One piece a year is needed for the foremost flat panel of a spaceplane's hot belly, which meets 1,100 °C and about 10 kPa in entry and must come off from outside. Measured aft from the nose cap's rear edge and sideways from the centreline, the next panels begin at 485 mm and at ±204 mm, and four supports 16 mm square end 13 mm under the outer surface at 107 and 376, ±150. M5 countersunk screws go into them from outside, with their heads under plugs 14 across and 6 deep, and insulation mats begin 30 mm under the surface.

At 1,100 °C metals have little strength left, so the panel is silicon carbide: slip-cast, fired, then ground and drilled with diamond.

- It is 478 long and 400 wide, which leaves 4 mm at the front and sides and 3 at the rear. Hot, it grows 478 × 4.5e-6 × 1,080 = 2.3 in all.
- The skin is 5 thick. Bosses widening from 22 to 40 bring it to 13 at the supports, enough for the plug's well, the countersink and a land under the screw.
- Two cross ribs and a spine reach 26 under the surface, clear of the mats. They are about 7 thick and taper to leave the mould.

Under 10 kPa the ribbed section bends with about 18 MPa. Plain skin would see only 24, but the ribs make it some twelve times as stiff across. The ceramic is brittle, so each piece gets a proof load.

The part in build123d (millimetres):

```python
"""Flat shingle 1, drawn in its place on the craft.

Z runs aft from the nose tip, X sideways from the centreline and +Y out toward the belly.
The nose cap's rear edge meets the belly at y = 380, z = 414, and the belly slopes 4.2 degrees to Z.
"""

import math
from functools import cache
from build123d import *

CLEAR = {3: 3.4, 4: 4.5, 5: 5.5, 6: 6.6, 8: 9, 10: 11, 12: 13.5}
CAP_Z, BAY_Z0, BAY_Z1, TAIL_Z = 414, 1900, 3200, 4500
BELLY_Y, BELLY_SLOPE, FLANK, SIDE = 380, 4.2, 35, 118
HULL_ROWS = (  # z, shoulder x, y and radius, chine radius, top y
    (CAP_Z, 490, -100, 170, 250, -561),
    (BAY_Z0, 560, -215, 260, 300, -750),
    (BAY_Z1, 600, -220, 340, 330, -830),
    (TAIL_Z, 690, -130, 430, 350, -860))
SHINGLE_T = 5
RIB_DEPTH = 26
RIB_T = 4
HULL_DEPTH = 90
HULL_T = 12
SILL_Y = -520
CROWN_NOSE_Y = -345
SEAM = 4
NOSE_WELL_T, MAIN_WELL_T, DOOR_LENGTH, SHIELD_T = 900, 3262, 640, 4200  # along the belly
CURVED_SEAMS = (380, NOSE_WELL_T - 1, NOSE_WELL_T + DOOR_LENGTH + 1, 1900, 2350, 2800, MAIN_WELL_T - 1, MAIN_WELL_T + DOOR_LENGTH + 1, SHIELD_T)
FLAT_HALF = 200
KEEL_HALF = 146
FLAT_ROWS = (CURVED_SEAMS[:2], (CURVED_SEAMS[2], 2120), (2120, 2690), (2690, CURVED_SEAMS[6]), (CURVED_SEAMS[6], SHIELD_T))
STANDOFF_H = 77
STANDOFF_SIDE = 16
STANDOFF_INSET = 108
SCREW_WELL_D, SCREW_WELL_DEPTH, SCREW_SEAT_D = 14, 6, 12  # the shingles' screws lie under cemented plugs
X = Vector(1, 0, 0)
Z = Vector(0, 0, 1)


def sin(degrees):
    return math.sin(math.radians(degrees))


def cos(degrees):
    return math.cos(math.radians(degrees))


def frame(origin, z=Z, x=None):
    return Location(Plane(origin, x_dir=x, z_dir=z))


def toward(place, way=Z):
    """A direction of that place, in the frame that it stands in."""
    return (place * Pos(way)).position - place.position


def both(size):
    return -size, size


def outline(corners, plane=Plane.XY):
    """A face through corners (u, v), or (u, v, radius) where one is rounded."""
    runs = []
    for before, corner, after in zip([corners[-1], *corners], corners, [*corners[1:], corners[0]]):
        at = Vector(*corner[:2])
        if len(corner) < 3 or not corner[2]:
            runs.append([at])
            continue
        back, ahead = (Vector(*before[:2]) - at).normalized(), (Vector(*after[:2]) - at).normalized()
        half = math.acos(back.dot(ahead)) / 2
        reach, sag = corner[2] / math.tan(half), corner[2] / math.sin(half) - corner[2]
        runs.append([at + back * reach, at + (back + ahead).normalized() * sag, at + ahead * reach])
    edges = []
    for run, following in zip(runs, [*runs[1:], runs[0]]):
        if len(run) == 3:
            edges.append(Edge.make_three_point_arc(*run))
        if (following[0] - run[-1]).length > 1e-6:
            edges.append(Edge.make_line(run[-1], following[0]))
    return plane * Face(Wire(edges))


def symmetric(half):
    """The corners of an outline whose +u half is given."""
    return [*half, *((-u, *rest) for u, *rest in reversed(half) if u)]


def turn(corners, mode=Mode.ADD):
    """Revolves a section of (radius, z) about Z."""
    revolve(outline(corners, Plane.XZ), Axis.Z, mode=mode)


def rod(spot, diameter, start, end):
    return spot * Solid.make_cylinder(diameter / 2, end - start, Plane.XY.offset(start))


def bore(spots, diameter, depth, above=1):
    """Plain holes into the face that each spot stands on."""
    add([rod(spot, diameter, -depth, above) for spot in spots], mode=Mode.SUBTRACT)


FAR = 1500
ALONG = Vector(0, sin(BELLY_SLOPE), cos(BELLY_SLOPE))
BELLY = frame((0, BELLY_Y - CAP_Z * ALONG.Y / ALONG.Z, 0), ALONG, X)  # Y points out of the belly, Z aft along it
STATIONS = (CAP_Z - 120, BAY_Z0, BAY_Z1, TAIL_Z + 120)


def normal(angle):
    return Vector(sin(angle), -cos(angle), 0)


def discs(z):
    """Centre and radius of the crown, the shoulder and the chine at that station."""
    a, b = next((pair for pair in zip(HULL_ROWS, HULL_ROWS[1:]) if z <= pair[1][0]), HULL_ROWS[-2:])
    _, x, y, shoulder, chine, top = (u + (v - u) * (z - a[0]) / (b[0] - a[0]) for u, v in zip(a, b))
    centre, chine_y = Vector(x, y, z), BELLY_Y + (z - CAP_Z) * ALONG.Y / ALONG.Z - chine
    crown = (centre.dot(normal(FLANK)) + shoulder + top * cos(FLANK)) / (1 - cos(FLANK))
    chine_x = (centre.dot(normal(SIDE)) + shoulder - chine + chine_y * cos(SIDE)) / sin(SIDE)
    return (Vector(0, top + crown, z), crown), (centre, shoulder), (Vector(chine_x, chine_y, z), chine)


def skin_point(angle, z, depth=0, along=0):
    """Where the surface faces that way, moved on toward the belly along its tangent. A flat counts from its crown, or from its chine."""
    centre, radius = discs(z)[(angle > FLANK) + (angle >= SIDE)]
    return centre + normal(angle) * (radius - depth) + normal(angle + 90) * along


def section(z, depth):
    crown, shoulder, chine = discs(z)
    arcs = [[centre + normal(angle) * (radius - depth) for angle in (first, (first + last) / 2, last)]
            for (centre, radius), first, last in ((crown, -FLANK, FLANK), (shoulder, FLANK, SIDE), (chine, SIDE, 180))]
    arcs += [[Vector(-p.X, p.Y, z) for p in arc[::-1]] for arc in arcs[:0:-1]]
    return Wire([edge for arc, following in zip(arcs, [*arcs[1:], arcs[0]]) for edge in (Edge.make_three_point_arc(*arc), Edge.make_line(arc[2], following[0]))])


def ruled(sections):
    """Joins like sections by straight lines. Between two straight edges, which are parallel, lies a plane."""
    def strip(a, b):
        return Face(Wire.make_polygon([a @ 0, a @ 1, b @ 1, b @ 0])) if a.geom_type == GeomType.LINE else Face.make_surface_from_curves(a, b)
    sides = [strip(*pair) for near, far in zip(sections, sections[1:]) for pair in zip(near.edges(), far.edges())]
    return Solid(Shell([Face(sections[0]), *sides, Face(sections[-1])])).fix().clean()


@cache
def hull(depth):
    """All that lies deeper than that under the outer surface."""
    return ruled([section(z, depth) for z in STATIONS])


def zone(corners):
    return ruled([Wire.make_polygon([(x, y, z) for x, y in corners(z)]) for z in STATIONS])


def seam_y(z):
    return SILL_Y + (CROWN_NOSE_Y - SILL_Y) * max(BAY_Z0 - z, 0) / (BAY_Z0 - CAP_Z)


@cache
def crown_zone(shift=0):
    return zone(lambda z: symmetric([(FAR, -FAR), (FAR, seam_y(z) + shift)]))


def slab(z0, z1, x0=-FAR, x1=FAR, y0=-FAR, y1=FAR):
    return Solid.make_box(x1 - x0, y1 - y0, z1 - z0, Plane((x0, y0, z0)))


def belly_slab(t0, t1, x0=-FAR, x1=FAR):
    """Between two cuts square to the belly, and aft of the nose cap."""
    return BELLY * slab(t0, t1, x0, x1, -2 * FAR, 200) & slab(CAP_Z + SEAM, 2 * TAIL_Z, y0=-2 * FAR)


@cache
def screw_well():
    """A well as a 118 degree drill leaves it, with a countersunk hole in its floor."""
    r, seat, hole = SCREW_WELL_D / 2, SCREW_SEAT_D / 2, CLEAR[5] / 2
    with BuildPart(mode=Mode.PRIVATE) as well:
        turn([(0, 1), (r, 1), (r, -SCREW_WELL_DEPTH), (0, -SCREW_WELL_DEPTH - r * math.tan(math.radians(31)))])
        turn([(0, -SCREW_WELL_DEPTH), (seat, -SCREW_WELL_DEPTH), (hole, hole - seat - SCREW_WELL_DEPTH), (hole, -16), (0, -16)])
    return well.part


def skinned(room, outside, holes=(), sunk=(), pierced=()):
    """A shell: the room that its mould's core leaves, cut to the outer surface. Holes, sunk screw seats and the ways for standoffs are drilled."""
    with BuildPart() as shell:
        add(room)
        add(outside, mode=Mode.INTERSECT)
        if holes:
            bore(holes, CLEAR[5], HULL_T + 4, 3)
        if sunk:
            add([spot * screw_well() for spot in sunk], mode=Mode.SUBTRACT)
        if pierced:  # a standoff is pushed through, and its head shades the hole
            bore(pierced, STANDOFF_SIDE, 5, HULL_DEPTH)
    return shell.part


def seat_at(angle, t, along=0, x=None):
    """A standoff's foot on the hull, t along the belly. Its blade is soft along X of this place."""
    def foot(z):
        at = skin_point(angle, z, HULL_DEPTH, along)
        return at if x is None else Vector(x, at.Y, z)
    z = t
    for _ in range(4):
        z += t - (foot(z) - BELLY.position).dot(ALONG)
    out = normal(angle + 90).cross(foot(z + 1) - foot(z)).normalized()
    return frame(foot(z), out, out.cross(normal(angle + 90)))


def slant(seat):
    """How much thinner a layer is square to the surface than across the section."""
    return math.sqrt(1 - toward(seat).Z ** 2) or 1


def outer_spots(seats):
    return [seat * Pos(0, 0, HULL_DEPTH * slant(seat)) for seat in seats]


def stations(t0, t1):
    inset = min(STANDOFF_INSET, (t1 - t0) / 4)
    return max(t0, CAP_Z) + inset, t1 - inset


def flat_seats(row):
    t0, t1 = FLAT_ROWS[row]
    ends, half = stations(t0, t1), KEEL_HALF if t1 > MAIN_WELL_T else FLAT_HALF
    return [seat_at(180, t, x=x) for x in both(half - 50) for t in ((*ends, sum(ends) / 2) if t1 - t0 > 800 else ends)]


def pads(seats):
    """Bosses inside a shingle, which the standoffs bear on."""
    return [seat * Solid.make_cone(11, 29, 16, Plane.XY.offset(STANDOFF_H)) for seat in seats]


def rib_grid(seats, pull, width, draft):
    """Two cross ribs inside the standoffs and a spine between them, as blades along the pull."""
    at = BELLY * Rot(0, 0, pull - 180)
    spots = [(at.inverse() * seat * Pos(0, 0, STANDOFF_H)).position for seat in seats]
    u0, u1, t0, t1, level = min(p.X for p in spots), max(p.X for p in spots), min(p.Z for p in spots) + 45, max(p.Z for p in spots) - 45, max(p.Y for p in spots)

    def plan(y):
        w, mid = width / 2 + (y - level + 160) * sin(draft), (u0 + u1) / 2
        half = [(u0 - w, t0 - w), (u1 + w, t0 - w), (u1 + w, t0 + w), (mid + w, t0 + w), (mid + w, t1 - w), (u1 + w, t1 - w), (u1 + w, t1 + w), (u0 - w, t1 + w),
                (u0 - w, t1 - w), (mid - w, t1 - w), (mid - w, t0 + w), (u0 - w, t0 + w)]
        return at * Wire.make_polygon([(u, y, t) for u, t in half])
    return Solid.make_loft([plan(level - 210), plan(level + 190)], ruled=True)


def shingle_room(region, seats, pull):
    ribs = rib_grid(seats, pull, RIB_T - 1, 0.7) - hull(RIB_DEPTH)
    return (region - hull(SHINGLE_T)).fuse(ribs, *pads(seats))


@cache
def flat_shingle_room(row):
    t0, t1 = FLAT_ROWS[row]
    return shingle_room(belly_slab(t0 + SEAM / 2, t1 - SEAM / 2, *both(FLAT_HALF)) - crown_zone(450), flat_seats(row), 180)


@cache
def make_flat_shingle(row):
    return skinned(flat_shingle_room(row), hull(0), sunk=outer_spots(flat_seats(row)))


result = make_flat_shingle(0)
```
